This lever joins a robot's left drive wheel to a castor behind it, so both follow the floor; 300 a year.

Datum: the wheel's axle, in the plane of the bearing housing's flange. "In" means toward the robot's middle.

- Housing: 42 mm body passing through, 64 mm flange outboard of the plane, four M5 threads on a 53 mm circle at 45 degrees.
- Pivot: a 20 mm steel boss, 40 mm long, to be welded in; 62 mm behind, level with the axle, its middle 18 mm in. Chassis ears stand 21.4 mm each side of that middle.
- Castor: M10 stem, 36 mm head, 16 mm trail; 141 mm behind, 62 mm in, head's top 7.5 mm up.
- Rubber stops, 20 mm across, face down 17.5 mm up: one 55 mm ahead, 21 mm in; one 159 mm behind, 47 mm in. Leave 10 mm below the front one and 5 mm below the rear.

The wheel bears 136 N and the castor 85 N, or 280 N when the robot is pushed back onto the rear stop. Floors are wet-mopped.

Everything hangs on one upright plane beside the flange, with two level seats reaching inward. That suits a single laser-cut blank of 5 mm S235 with two bent tabs, zinc-plated against mop water after the boss is welded in.

**Web.** It lies on the flange's inner face and so runs between the chassis ears. A 35 mm radius eye surrounds the 42.3 mm housing hole and four 5.5 mm holes. At the pivot it is 45 mm deep, and the wheel's 136 N x 62 mm gives only about 6 MPa of bending there.

**Tail tab.** It sits on the castor's head with a 10.4 mm hole, and its top is 5 mm under the rear stop. It runs on below that stop, so a backward push goes from castor to rubber over a short way. In a turn, with the castor swivelled 16 mm further in, its 36 mm wide bend bears 85 x 76 / 150 = 43 MPa.

**Front tab.** 24 mm wide, 10 mm under its stop. A 4 mm radius relief ends its bend cleanly beside the eye.

CAD program (CadQuery, mm):

```python
"""Left swing arm. The origin is on the floor midway between the drive wheels, with x outward, y backward and z up; the brief's datum is at (167, 0, 62.5)."""

import math
import cadquery as cq

CLEAR = {3: 3.4, 4: 4.5, 5: 5.5, 6: 6.6, 8: 9}  # clearance holes
PLATE_T = 5
REAR_CASTOR = (105, 141)
WELD_PLAY = 0.2  # of the pivot boss in the hole that locates it for welding
WHEEL_D = 125
AXLE_Z, MOTOR_X = WHEEL_D / 2, 149  # the axle's height, and the bearing housing's inner end from the robot's middle
HOUSING_D = 42
FLANGE_AT = 18
FLANGE_PCD = 53
SWING_T = PLATE_T
PIVOT_Y = 62
PIVOT_BOSS_D = 20
PIVOT_R = 18
SWING_X = MOTOR_X + FLANGE_AT - SWING_T / 2
SWING_LOW, SWING_TOP, SWING_EYE_R, SWING_R = 40, 85, 35, 4  # edges of the arm's web, its eye round the housing, and the radius of its corners and reliefs
TAB_Z, TAB_FRONT, TAB_BACK = 65, -67, -SWING_EYE_R - 2 * SWING_R  # front tab, under a bump stop: underside, and the ends of its bend
TAIL_Z, TAIL_FRONT, TAIL_BACK, TAIL_SEAT, TAIL_HOLE = 70, 104, 140, 40, 10.4  # rear tab, which stands on the castor
FRONT_BUMP, REAR_BUMP, BUMP_SEAT = (146, (TAB_FRONT + TAB_BACK) / 2), (120, 159), TAB_BACK - TAB_FRONT  # on a level floor they stand 10 and 5 mm clear
BUMP_D = 20  # diameter
TAB_ROOT = SWING_X - 1.5 * SWING_T  # where the tabs' bends end
TABS = ((TAB_Z, TAB_FRONT, TAB_BACK), (TAIL_Z, TAIL_FRONT, TAIL_BACK))


def make_left_swing_arm():
    tab_bend, tail_bend = TAB_Z - SWING_T, TAIL_Z - SWING_T
    tab_tip, tail_tip, tail_end = FRONT_BUMP[0] - BUMP_SEAT / 2, REAR_CASTOR[0] - TAIL_SEAT / 2, REAR_BUMP[1] + BUMP_SEAT / 2
    # where the eye meets the web's lower and upper edges
    eye_low = math.sqrt(SWING_EYE_R**2 - (AXLE_Z - SWING_LOW) ** 2)
    eye_top = math.sqrt(SWING_EYE_R**2 - (SWING_TOP - AXLE_Z) ** 2)

    arm = (
        cq.Workplane("YZ", origin=(SWING_X, 0, 0))
        .moveTo(TAB_FRONT, SWING_LOW)
        .lineTo(-eye_low, SWING_LOW)
        .threePointArc((0, AXLE_Z - SWING_EYE_R), (eye_low, SWING_LOW))
        .lineTo(TAIL_BACK, SWING_LOW)
        .lineTo(TAIL_BACK, tail_bend)
        .lineTo(TAIL_FRONT - 2 * SWING_R, tail_bend)
        .lineTo(PIVOT_Y + PIVOT_R, SWING_TOP)
        .lineTo(eye_top, SWING_TOP)
        .threePointArc((0, AXLE_Z + SWING_EYE_R), (-eye_top, SWING_TOP))
        .lineTo(-SWING_EYE_R, SWING_TOP)
        .lineTo(-SWING_EYE_R, tab_bend)
        .threePointArc((TAB_BACK + SWING_R, tab_bend - SWING_R), (TAB_BACK, tab_bend))  # relief of the front bend
        .lineTo(TAB_FRONT, tab_bend)
        .close()
        .extrude(SWING_T / 2, both=True)
    )
    arm = (
        arm.edges("|X")
        .filter(lambda e: abs(e.Center().y) > SWING_EYE_R - 1)  # not where the eye meets the web
        .filter(lambda e: e.Center().z < SWING_LOW + 1 or e.Center().z > AXLE_Z and e.Center().y < TAIL_FRONT)
        .fillet(SWING_R)
    )
    arm = (
        arm.copyWorkplane(cq.Workplane("YZ", origin=(SWING_X + SWING_T / 2, 0, AXLE_Z)))
        .pushPoints([(0, 0)])
        .hole(HOUSING_D + 0.3)
        .polarArray(FLANGE_PCD / 2, 45, 360, 4)
        .hole(CLEAR[5])
        .pushPoints([(PIVOT_Y, 0)])
        .hole(PIVOT_BOSS_D + WELD_PLAY)
    )

    mid = SWING_T * math.sqrt(0.5)
    for z, front, back in TABS:
        bend = (
            cq.Workplane("XZ", origin=(TAB_ROOT, back, z - SWING_T))
            .moveTo(0, SWING_T)
            .threePointArc((mid, mid), (SWING_T, 0))
            .lineTo(2 * SWING_T, 0)
            .threePointArc((2 * mid, 2 * mid), (0, 2 * SWING_T))
            .close()
            .extrude(back - front)
        )
        arm = arm.union(bend)

    tab = (
        cq.Workplane("XY", origin=(tab_tip, TAB_FRONT, TAB_Z))
        .box(TAB_ROOT - tab_tip, BUMP_SEAT, SWING_T, centered=False)
        .edges("|Z and <X")
        .fillet(SWING_R)
    )
    tail = (
        cq.Workplane("XY", origin=(0, 0, TAIL_Z))
        .polyline([
            (TAB_ROOT, TAIL_FRONT), (TAB_ROOT, TAIL_BACK), (REAR_BUMP[0] + BUMP_D / 2, tail_end), (REAR_CASTOR[0], tail_end),
            (tail_tip, REAR_CASTOR[1] + TAIL_SEAT / 4), (tail_tip, REAR_CASTOR[1] - TAIL_SEAT / 2), (REAR_BUMP[0], TAIL_FRONT),
        ])
        .close()
        .extrude(SWING_T)
        .edges("|Z")
        .filter(lambda e: e.Center().x < TAB_ROOT - 1)
        .fillet(2 * SWING_R)
        .faces(">Z")
        .workplane(origin=(*REAR_CASTOR, 0))
        .hole(TAIL_HOLE)
    )
    return arm.union(tab).union(tail)


result = make_left_swing_arm()
```
